- Joins the top of a large vacuum pump to the valve above it, and carries the hanging pump.
- Datum: the pump's axis and the upward sealing face.
- Valve flange: DN 800 ISO-F, flat face, 920 mm outside, 24 holes of 14 mm on an 890 mm circle. The first hole is 7.5° from the exhaust's direction.
- Seal: FKM O-ring, 824 mm inside, 7 mm cord, to be squeezed 20 to 28%.
- Pump body: mild steel cylinder, 800 mm bore, 820 mm outside. Its top edge is 14 mm below the sealing face.
- Load: 650 kg when vented; 1 bar from outside when pumped down.
- High vacuum inside, with oil vapour. The bore must not narrow the pump's mouth.
- 60 needed a year.

The valve fixes the outside and the bolt circle, so the choices left are the seal's groove and the joint to the body. S235 welds readily to the mild steel cylinder. A ring is plasma cut from plate, turned and drilled.

A socket 821 mm across and 10 mm deep centres the flange on the body. Both bores are 800 mm, so the mouth stays fully open and the joint can be welded from the vacuum side.

Welding would pull a finished face out of flat. The ring therefore goes on with 1.5 mm to spare, and the sealing face is finished on the welded body.

The O-ring groove is 5.4 mm deep, which squeezes the 7 mm cord by 1.6 / 7 = 23%. Its inner wall is at 824 mm, where it backs the ring as air pushes it inward. From the groove to the bolt holes 17 mm of face remains.

Hanging loads each bolt with only 650 × 9.81 / 24 = 266 N.

The model, in CadQuery:

```python
"""Inlet flange."""

import cadquery as cq

BORE = 800
WALL = 10
R_IN, R_OUT = BORE / 2, BORE / 2 + WALL
SLIP_GAP = 0.5  # a side, between the socket and the rolled body
INLET_D, INLET_T, INLET_SOCKET = 920, 24, 10
INLET_PCD, INLET_BOLTS, INLET_HOLE = 890, 24, 14  # ISO-F800 bolt circle
INLET_RING = 824
INLET_GROOVE_W = 9
INLET_GROOVE_H = 5.4


def turned(*profile):
    return cq.Workplane("XZ").polyline(profile).close().revolve(360, (0, 0, 0), (0, 1, 0))


def groove(r, width, low, high):
    return [(r, low), (r + width, low), (r + width, high), (r, high)]


INLET_OUT = [(INLET_D / 2 - 1, -INLET_T), (INLET_D / 2, 1 - INLET_T), (INLET_D / 2, -1), (INLET_D / 2 - 1, 0)]
INLET_IN = [(R_IN + 1, 0), (R_IN, -1), (R_IN, INLET_SOCKET - INLET_T), (R_OUT + SLIP_GAP, INLET_SOCKET - INLET_T), (R_OUT + SLIP_GAP, -INLET_T)]
INLET_GROOVE = groove(INLET_RING / 2, INLET_GROOVE_W, -INLET_GROOVE_H, 0)

flange = (
    turned(*INLET_OUT, *INLET_IN)
    .cut(turned(*INLET_GROOVE))
    .copyWorkplane(cq.Workplane("XY"))
    .polarArray(INLET_PCD / 2, 180 / INLET_BOLTS, 360, INLET_BOLTS)
    .hole(INLET_HOLE)
)

result = flange
```
